One shaft moves both legs of a small walking toy. Positions count from the toy's middle plane, positive to the right.

- Bearings: 1.56 mm holes in plastic, from −5.6 to −0.3 and from 4.6 to 5.6. The shaft is put in from the right, before the right-hand bearing is fitted.
- Gear: plastic, from 0.15 to 4.45, with a 5.2 mm hub at its right end. It must turn with the shaft and not shift.
- Eccentrics: one outside each bearing, from 5.7 mm outward. They must end up exactly half a turn apart, without a fixture. There is room out to 12 mm.
- Usual torque is under 2 N mm. If the feet are held and the knob is forced back, it is 12.5 N mm, with 9 N from a leg.
- Runs at about 100 rpm, oiled; 50,000 a year.

The half-turn between the legs should be built into the shaft, so each end has a flat 0.4 mm from the axis, and the two face opposite ways. An eccentric fits only one way round.

Drawn C45 wire of 1.5 mm is the bearing size already, so cold heading only has to add what is missing. It upsets one collar, 2.4 mm across and 0.9 mm long, from 3.55 to 4.45. This is knurled and grips the gear inside its hub, where 1.4 mm of plastic surrounds it. The collar is on the right, because the left end must slip through a 1.56 mm bearing. It also stays 0.15 mm clear of the right-hand wall, so the end play is set by the eccentrics, which stand 0.1 mm off the bearings.

The shaft is 18 mm long, with 3.3 mm at each end for an eccentric. At 12.5 N mm the flatted section, taken as a 1.15 mm round bar, sees 42 MPa in shear, and the leg's 9 N, 0.65 mm outside the bearing, bends it at about 40 MPa, so the wire needs no more thickness.

CAD program (CadQuery, mm):

```python
"""Crankshaft. Origin in its middle. The flats at its ends face opposite ways, and so set the eccentrics half a turn apart. Only the collar is knurled."""

import cadquery as cq

SHAFT_D = 1.5
END_PLAY = 0.15
LEG_PLAY = 0.1
LEAD_IN = 0.2
CASE_SIDE = 5.6
WALL = 1
DIVIDER_T = 0.3
COLLAR_L = 0.2
STRIP_W = 4
INSIDE = CASE_SIDE - WALL
SPRING_PLANE = END_PLAY - INSIDE
PARTING = SPRING_PLANE + STRIP_W + END_PLAY
DECK = PARTING + DIVIDER_T
GEAR_PLANE = DECK + END_PLAY + COLLAR_L
HEADROOM = INSIDE - END_PLAY - GEAR_PLANE
KNURL_D = 2.4
KNURL_L = 0.9
FLAT_AT = 0.4  # the flats for the eccentrics, from the axis
ECCENTRIC_BORE = 3.3
JOURNAL_AT = CASE_SIDE + LEG_PLAY
CRANK_END = JOURNAL_AT + ECCENTRIC_BORE


def pointed_wire(diameter, length, point):
    return (
        cq.Workplane("XY")
        .circle(diameter / 2)
        .extrude(length)
        .faces("<Z or >Z")
        .edges()
        .chamfer(point)
    )


wire = pointed_wire(SHAFT_D, 2 * CRANK_END, LEAD_IN)
collar = (
    cq.Workplane("XY", origin=(0, 0, GEAR_PLANE + HEADROOM))
    .circle(KNURL_D / 2)
    .extrude(-KNURL_L)
)
flat = (
    cq.Workplane("XY")
    .box(SHAFT_D, SHAFT_D, CRANK_END, centered=(False, True, False))
    .translate((-FLAT_AT - SHAFT_D, 0, CASE_SIDE))
)
shaft = (
    wire.translate((0, 0, -CRANK_END))
    .union(collar)
    .cut(flat)
    .cut(flat.rotate((0, 0, 0), (0, 1, 0), 180))  # for the left side
)

result = shaft
```
